This board carries the rails, motors and electrics of a piano-playing robot, about 20 kg, indoors; we need 5 a year. Measure x from the keyboard's left end and y from the key fronts, negative away from the piano. It lies on battens 50 mm wide at x = -331, -15, 469, 969 and 1,469, from y = -480 to -40, with screw holes at y = -400 and -70.

Rail feet take M4 bolts in pairs 60 mm apart, centred on x = 63, 662 and 1,130 at y = -92.5; 68, 344 and 872 at y = -178.5; and 1,040 at y = -101.5. Two motors in 60 mm square mounts lie along y, their axes 23 mm above the board: x = 1,436, y = -79 to -246, and x = -220, y = -165 to -332. An air filter drains down at (-75, -465); its bracket bolts at (-90, -423) and (-60, -423). Two earth leads and 17 small screws follow the wiring layout. The piano begins at y = -19, and the van takes 2.1 m.

The mounts reach 30 mm below axes that lie only 23 mm up, so the board needs two openings. Each is 70 x 178 mm, which leaves 5 mm beside a mount and 9 mm behind the motor, with 8 mm corners that a router cutter can follow.

I take 12 mm MDF, 1,860 x 490 mm. It weighs about 8 kg, stays flat indoors and takes a screw at any point. The longest span between battens is 500 mm. A 3 kg hand in the middle bends the full width by 30 x 500³ / (48 x 3,000 x 70,560) = 0.4 mm.

Ten countersunk holes hold it to the battens. The rail and bracket bolts get 5.5 mm through holes, so that T-nuts can be driven in from below, and the electrics get 2 mm pilots. A 40 mm hole lets the filter's bowl drain and come off. All of it is cut in one set-up from the top. The front edge ends at y = -32, 13 mm short of the piano.

CAD program (build123d, mm):

```python
"""Bench top. The origin is the middle of its upper face, which lies at x = 570, y = -277 from the keyboard's left end and the key fronts; z points up."""

from build123d import *

CLEAR = {2: 2.4, 3: 3.4, 4: 4.5, 5: 5.5, 10: 11}
Z = Vector(0, 0, 1)
TRUSS_HOLE = 50
TRUSS_LONG = 1000
TRUSS_MID = 600
TRUSS_SHORT = 400
TRUSS_X = -481
SEAM_X = (TRUSS_X + TRUSS_LONG, TRUSS_X + TRUSS_LONG + TRUSS_MID)
PACKER_Y = -260
PACKER_X = (TRUSS_X + 3 * TRUSS_HOLE, SEAM_X[0] - TRUSS_HOLE, SEAM_X[1] - 3 * TRUSS_HOLE, SEAM_X[1] + TRUSS_SHORT - TRUSS_HOLE, -15)
PACKER_SCREW_Y = (-140, 190)
TAPPING_PILOT = 2
TEE_HOLE = 5.5
BENCH_L, BENCH_W, BENCH_T, BENCH_AT = 1860, 490, 12, (570, -277)
WINDOW_W, WINDOW_L, WINDOW_R = 70, 178, 8  # room under each motor
BOWL_HOLE = 40  # the air filter's bowl drains and comes off through it
EARTH_HOLES = [(265, -166), (340, -114)]
RAIL_L = 1500
RAIL_W = 40
RAIL_X, RAIL_Y = (-94, -190), (-54, -140)
AXIS_X = 30
BLOCK_W = 25
FOOT_BENCH_X = 30
FOOT_BENCH_Y = 18.5
FEET = [(0, 63, -1), (0, 662, -1), (0, 1130, -1), (1, 68, -1), (1, 344, -1), (1, 872, -1), (1, 1040, 1)]  # rail, x, side
BIG_SUPPLY, BIG_SUPPLY_AT = (215, 115, 50), (126, -281, 3.5)
SMALL_SUPPLY, SMALL_SUPPLY_AT = (199, 98, 42), (833, -320, -10)
SUPPLY_HOLES = {BIG_SUPPLY: [(101, -50), (-103, 53)], SMALL_SUPPLY: [(93, -42), (-95, -44.5)]}
CONTROL_AT = (-205, -474)
CONTROL_HOLES = [(x, y) for x in (-51, 51) for y in (-34, 34)]
STOP_AT = (-245, -385)
STOP_LUG = 41
RELAY_AT = (-137.5, -380)
RELAY_LUG = 39
SHUNT_AT, SHUNT_LUG, RETURN_AT, RETURN_LUG = (-130, -262), 37, (-112, -498), 23
GRIP_AT = (670, -365)
GRIP_LUG = 10
BRACKET_AT = (-75, -445)
BRACKET_BOLTS = [(-15, 22), (15, 22)]
AIR_Y = -20


def mouths(points, along):
    return Locations(*[Plane(origin=p, z_dir=along) for p in points])


def hole(points, along, d, depth):
    """Plain holes from these points."""
    with mouths(points, along):
        Cylinder(d / 2, depth, align=(Align.CENTER, Align.CENTER, Align.MIN), mode=Mode.SUBTRACT)


def both(half):
    return -half, half


def level(points, z):
    return [(x, y, z) for x, y in points]


DRIVE_X = (RAIL_X[0] + RAIL_L + AXIS_X, RAIL_X[1] - AXIS_X)
WINDOWS = [(x, y - BLOCK_W + 2 - WINDOW_L / 2) for x, y in zip(DRIVE_X, RAIL_Y)]
BENCH_SCREWS = [(x, PACKER_Y + y) for x in PACKER_X for y in PACKER_SCREW_Y]
FOOT_BOLTS = [(x + dx, RAIL_Y[rail] + side * (RAIL_W / 2 + FOOT_BENCH_Y)) for rail, x, side in FEET for dx in both(FOOT_BENCH_X)]
AIR_BOLTS = [(BRACKET_AT[0] + x, BRACKET_AT[1] + y) for x, y in BRACKET_BOLTS]
CONTROL_SCREWS = [(CONTROL_AT[0] + x, CONTROL_AT[1] + y) for x, y in CONTROL_HOLES]
LUG_SCREWS = [(x + dx, y) for (x, y), lug in ((STOP_AT, STOP_LUG), (RELAY_AT, RELAY_LUG), (SHUNT_AT, SHUNT_LUG), (RETURN_AT, RETURN_LUG)) for dx in both(lug)]
SUPPLY_SCREWS = [tuple(Vector(x, y) + Vector(spot).rotate(Axis.Z, turn))[:2] for size, (x, y, turn) in ((BIG_SUPPLY, BIG_SUPPLY_AT), (SMALL_SUPPLY, SMALL_SUPPLY_AT))
                 for spot in SUPPLY_HOLES[size]]
GRIP_SCREW = (GRIP_AT[0], GRIP_AT[1] + GRIP_LUG)
BENCH_PILOTS = CONTROL_SCREWS + LUG_SCREWS + SUPPLY_SCREWS + [GRIP_SCREW]


def on_bench(points):
    return [(x - BENCH_AT[0], y - BENCH_AT[1]) for x, y in points]


with BuildPart() as top:
    with BuildSketch():
        Rectangle(BENCH_L, BENCH_W)
        with Locations(*on_bench(WINDOWS)):
            RectangleRounded(WINDOW_W, WINDOW_L, WINDOW_R, mode=Mode.SUBTRACT)
        with Locations(*on_bench([(BRACKET_AT[0], BRACKET_AT[1] + AIR_Y)])):
            Circle(BOWL_HOLE / 2, mode=Mode.SUBTRACT)
    extrude(amount=-BENCH_T)
    with Locations(*on_bench(BENCH_SCREWS)):
        CounterSinkHole(CLEAR[4] / 2, 4, counter_sink_angle=90)
    hole(level(on_bench(FOOT_BOLTS + AIR_BOLTS + EARTH_HOLES), 0), -Z, TEE_HOLE, BENCH_T)
    hole(level(on_bench(BENCH_PILOTS), 0), -Z, TAPPING_PILOT, BENCH_T)

result = top.part
```
